A zoom camera block needs a housing that tilts between the cheeks of a yoke. This is its front part; a separate cap closes the rear from y = 30. Volume: 80 a year.

From the tilt axis, y to the rear:
- Block: 44 wide, 45 high, from y = −33 to 39, 215 g. Lens of 39, front at −47. Two M2 threads underneath, at y = −19 and 21.
- Yoke: cheeks 63 apart, floor 59 below the axis in the middle and 55 at the cheeks. Tilt from −33° to +93°.
- Trunnions, one at each side: 15 in diameter, ending 29.5 from the middle; two 2.2 tapping screws each, 5 above and below the axis.
- The block's lead enters through the left trunnion by a slot 11 × 5.5 and runs to the block's back.
- Cap: two 2.2 tapping screws from behind, 26 to either side, 7 up.

Closed curves outside and rails, a keel and a lead groove inside would make a costly mould, so at 80 a year this is printed in PA12 and painted. The walls are 2 mm.

The sides are flat and 61 apart, which leaves 1 mm to each cheek. Top and bottom are crowned by 3.5 mm, like the yoke's floor. The lens ring's front edge swings at √(47² + 22²) = 52 mm, so it clears the floor's 59.

Solid rails run along both sides, beside the block. They take the trunnions' screws and the cap's, and a 1 mm recess of 15.3 centres each trunnion. In the left rail the lead's slot opens into a groove, 5 deep, that runs rearward to the block's back.

The block sits on a keel and is screwed to it from below; the counterbored holes leave 4 mm under the heads. A conical ring, bored 39.4, surrounds the lens.

The model, in build123d:

```python
"""Head shell."""

from functools import cache
from build123d import *

RIGHT, REAR, UP = Vector(1, 0, 0), Vector(0, 1, 0), Vector(0, 0, 1)
FRONT = -REAR
DOWN = -UP
SIDES = (-1, 1)


def seat(x, y, z, way=UP):
    """The place of a screw, nut or fitting: its origin lies on the work, and its z points away from it."""
    return Location(Plane((x, y, z), z_dir=way))


def within(frame, seats):
    return [frame * place for place in seats]


CLEAR = {2: 2.4, 2.2: 2.4, 2.9: 3.2, 3: 3.4, 3.5: 4, 4: 4.5, 5: 5.5, 6: 6.6, 8: 9, 10: 11}
PILOT = {2.2: 1.7, 2.9: 2.3, 3.5: 2.8}  # for tapping screws in plastic
WALL = 2
JOINT_BEARING = (15, 17.9, 24, 5)
TILT_Z = 122
TRUNNION_X = 29.5
TRUNNION_SEAT = 40.3
TRUNNION_BORE = 5.5
LEAD_SLOT, LEAD_GROOVE = (TRUNNION_BORE, 11), 5  # through the left trunnion and along the head's side: the lens block's lead passes with its plug
TILT_AXIS = [Location(Plane((0, 0, TILT_Z), UP, RIGHT * s)) for s in SIDES]
TRUNNION_SCREWS = [seat(s * 5, 0, TRUNNION_SEAT) for s in SIDES]
HEAD = Pos(0, 0, TILT_Z)
HEAD_HALF, HEAD_CROWN, HEAD_SPLIT = 30.5, 3.5, 30
HEAD_ROWS = [(-41, 29.5), (-4, 31.3), (28, 30.5), (41, 27), (50, 19)]  # y, half the height
LENS_D, LENS_RING, LENS_FRONT = 39, (27, 22), -47
LENS_BLOCK = (44, (-33, 39), 45)  # it lies so that the head is balanced on the tilt axis, and stays when switched off
LENS_SCREWS = [seat(0, y, -LENS_BLOCK[2] / 2 - 4, DOWN) for y in (-19, 21)]
HEAD_SCREWS = [seat(s * 26, HEAD_SPLIT + 3, 7, REAR) for s in SIDES]


def block(xs, ys, zs, mode=Mode.ADD):
    with Locations(tuple(sum(span) / 2 for span in (xs, ys, zs))):
        Box(*(abs(b - a) for a, b in (xs, ys, zs)), mode=mode)


def about(size, middle=0):
    return middle - size / 2, middle + size / 2


def rounds(seats, d, span, mode=Mode.ADD):
    """A round boss at each seat, between two heights above it."""
    with Locations(*(place * Pos(0, 0, sum(span) / 2) for place in seats)):
        Cylinder(d / 2, abs(span[1] - span[0]), mode=mode)


def holes(seats, d, depth, above=1):
    rounds(seats, d, (-depth, above), Mode.SUBTRACT)


def raised(sketch, plane, span, mode=Mode.ADD):
    """Extrudes a flat sketch between two heights above a plane."""
    extrude(plane.offset(min(span)) * sketch, abs(span[1] - span[0]), dir=plane.z_dir, mode=mode)


def oblong(width, height, radius, centres=((0, 0),)):
    with BuildSketch() as shape:
        with Locations(*centres):
            if 2 * radius < min(width, height):
                RectangleRounded(width, height, radius)
            else:
                SlotOverall(max(width, height), min(width, height), rotation=90 * (height > width))
    return shape.sketch


def facing_front(y):
    """A plane with x across and y up, whose heights run toward the viewer."""
    return Plane.XZ.offset(-y)


@cache
def head_skin(inset):
    """Flat sides, crowned above and below."""
    half = HEAD_HALF - inset
    rows = [(y + inset * (k == 0) - inset * (k == len(HEAD_ROWS) - 1), h - inset * (1 + 0.2 * (y > HEAD_SPLIT))) for k, (y, h) in enumerate(HEAD_ROWS)]
    with BuildPart() as body:
        for y, height in rows:
            with BuildSketch(facing_front(y)):
                with BuildLine():
                    for s in SIDES:
                        ThreePointArc((-half, s * (height - HEAD_CROWN)), (0, s * height), (half, s * (height - HEAD_CROWN)))
                        Line((s * half, HEAD_CROWN - height), (s * half, height - HEAD_CROWN))
                make_face()
        loft()
        if not inset:
            ends = body.faces().sort_by(Axis.Y)
            fillet([edge for end in (ends[0], ends[-1]) for edge in end.edges() if abs(edge.center().Z) > 1], 2.5)
    return body.part


@cache
def head_hollow():
    """The head before it is parted: rails at the sides take the trunnions' and the cap's screws, a keel takes the lens block."""
    width, length, height = LENS_BLOCK
    with BuildPart() as room:
        add(head_skin(WALL))
        for s in SIDES:
            block((s * (width / 2 + 0.5), s * HEAD_HALF), (-12, HEAD_SPLIT + 6), (-9, 12), Mode.SUBTRACT)
        block(about(12), (length[0] + 6, HEAD_SPLIT - 3), (-40, -height / 2), Mode.SUBTRACT)
    with BuildPart() as head:
        add(head_skin(0))
        add(room.part, mode=Mode.SUBTRACT)
        holes(HEAD_SCREWS, 4.8, 0, 30)
        block((-width / 2 - 0.5 - LEAD_GROOVE, -width / 2), (-LEAD_SLOT[1] / 2, HEAD_SPLIT + 7), about(LEAD_SLOT[0]), Mode.SUBTRACT)  # the lead's way to the block's back
    return head.part


face = HEAD_ROWS[0][0]
trunnions = [side * screw for side in within(Pos(0, 0, -TILT_Z), TILT_AXIS) for screw in TRUNNION_SCREWS]
pilots = [seat(s * HEAD_HALF, 0, 0, RIGHT * s) for s in SIDES]
with BuildPart() as shell:
    add(head_hollow())
    split(bisect_by=facing_front(HEAD_SPLIT))
    with BuildSketch():
        Polygon((0, face + 1), (0, LENS_FRONT), (LENS_RING[1], LENS_FRONT), (LENS_RING[0], face), (LENS_RING[0], face + 1), align=None)
    revolve(axis=Axis.Y)
    holes([seat(0, LENS_FRONT, 0, FRONT)], LENS_D + 0.4, 10)
    holes(pilots, JOINT_BEARING[0] + 0.3, HEAD_HALF - TRUNNION_X)
    raised(oblong(*LEAD_SLOT, LEAD_SLOT[0] / 2), Plane(HEAD.inverse() * TILT_AXIS[0]), (LENS_BLOCK[0] / 2, HEAD_HALF), Mode.SUBTRACT)
    holes(trunnions, PILOT[2.2], 18)
    holes(HEAD_SCREWS, PILOT[2.2], 11)
    holes(LENS_SCREWS, CLEAR[2], 4, 0)
    holes(LENS_SCREWS, 4.4, 0, 8)

result = shell.part
```
